Closing the outer end of a robot's wheel motor, this part turns with the wheel at up to 240 rpm and holds its outer bearing. Measure outward from the end face of the steel rotor ring, which has a 50 mm bore, a 62 mm outside and six M2.5 threads, 6 mm deep, on a 56 mm circle. The bearing, 28 mm outside and 8 mm wide, lies from -2 to 6. Its outer ring turns under a load of up to 140 N and must not creep; a spring pushes it outward with 45 N. The fixed stator's coils end at -3. A fixed sensor board, 11.4 mm across, reaches 9.8 on the axis and reads a 6 x 1.5 mm magnet on this part, whose face belongs at 11.5. Floor dust must stay out of the joint with the ring. Indoors; 600 a year.

Aluminium 6061 is light, turns cleanly and, not being magnetic, leaves the sensor's magnet undisturbed. The cap is turned in two set-ups, then drilled for its screws, and the recesses for their heads are milled.

A spigot, 49.96 mm across and 3 mm long, centres it in the ring. Its groove, 48.4 mm in diameter, leaves 0.8 mm for a 1 mm O-ring, a squeeze of a fifth. The bearing's seat is 27.98 mm, a press fit, and ends in a shoulder of 23 mm bore that takes the spring's push. Beyond it a pocket clears the sensor board, and a 6.1 mm recess centres the magnet. 1 mm of metal closes the end.

Outside, a cone falls from 14 mm height to a 1.5 mm rim, since only the middle needs depth. The six screw heads sit in 5 mm recesses. These would leave a lip 0.3 mm thick at the edge, so they are cut out through the rim.

The model, in build123d:

```python
"""Hub cap."""

from build123d import *

M25_CLEAR = 2.9
TRACK = 172
RING_ID = 50
RING_W = 30
RING_OUT = (TRACK + RING_W) / 2
COVER_R, COVER_RIM, COVER_TOP_R, COVER_H, COVER_BLEND = 30.8, 1.5, 17.2, 14, 3
COVER_SCREW_R, COVER_SCREWS, COVER_SEAT, COVER_CBORE = 28, 6, 1.3, 5
SPIGOT_D, SPIGOT_L = RING_ID - 0.04, 3
SEAL_GROOVE_D = 48.4
SEAL_GROOVE_W = 1.3
SEAL_Z = -1.4
LEAD_IN = 0.3
SEAT_LEAD_IN = 0.5
BEARING_OD = 28
BEARING_W = 8
BEARING_SHOULDER_D = 23
SEAT_D = BEARING_OD - 0.02
OUTER_BEARING_S = 99
CAVITY_D = 46.6
CAP_CAVITY_Z = OUTER_BEARING_S - RING_OUT
CAP_SEAT_Z = CAP_CAVITY_Z + BEARING_W
CAP_POCKET_Z = 12
CAP_MAGNET_Z = 13
CAP_MAGNET_HOLE = 6.1


def corners_at(sketch, *places):
    return [sketch.vertices().sort_by_distance((*place, 0))[0] for place in places]


LOW = (Align.CENTER, Align.CENTER, Align.MIN)


def cover_section(*inside):
    """Half section of a hub cover: spigot with its seal groove, rim and cone. z = 0 lies on the rotor ring."""
    spigot, groove = SPIGOT_D / 2, SEAL_GROOVE_D / 2
    low, high = SEAL_Z - SEAL_GROOVE_W / 2, SEAL_Z + SEAL_GROOVE_W / 2
    with BuildSketch(Plane.XZ) as section:
        Polygon((spigot - LEAD_IN, -SPIGOT_L), (spigot, LEAD_IN - SPIGOT_L), (spigot, low), (groove, low), (groove, high), (spigot, high), (spigot, 0),
                (COVER_R, 0), (COVER_R, COVER_RIM), (COVER_TOP_R, COVER_H), *inside, align=None)
        fillet(corners_at(section, (COVER_TOP_R, COVER_H)), COVER_BLEND)
    return section.sketch


def cover_screw_holes():
    with PolarLocations(COVER_SCREW_R, COVER_SCREWS):
        Cylinder(M25_CLEAR / 2, COVER_H, align=LOW, mode=Mode.SUBTRACT)
        with Locations((0, 0, COVER_SEAT)):  # the heads' recesses run out through the rim
            Cylinder(COVER_CBORE / 2, COVER_H, align=LOW, mode=Mode.SUBTRACT)
            Box(COVER_CBORE, COVER_CBORE, COVER_H, align=(Align.MIN, Align.CENTER, Align.MIN), mode=Mode.SUBTRACT)


seat, pocket, magnet, cavity = SEAT_D / 2, BEARING_SHOULDER_D / 2, CAP_MAGNET_HOLE / 2, CAVITY_D / 2
with BuildPart() as cap:
    revolve(cover_section((0, COVER_H), (0, CAP_MAGNET_Z), (magnet, CAP_MAGNET_Z), (magnet, CAP_POCKET_Z), (pocket, CAP_POCKET_Z), (pocket, CAP_SEAT_Z),
                          (seat, CAP_SEAT_Z), (seat, CAP_CAVITY_Z + SEAT_LEAD_IN), (seat + SEAT_LEAD_IN, CAP_CAVITY_Z), (cavity, CAP_CAVITY_Z), (cavity, -SPIGOT_L)), Axis.Z)  # bores
    cover_screw_holes()

result = cap.part
```
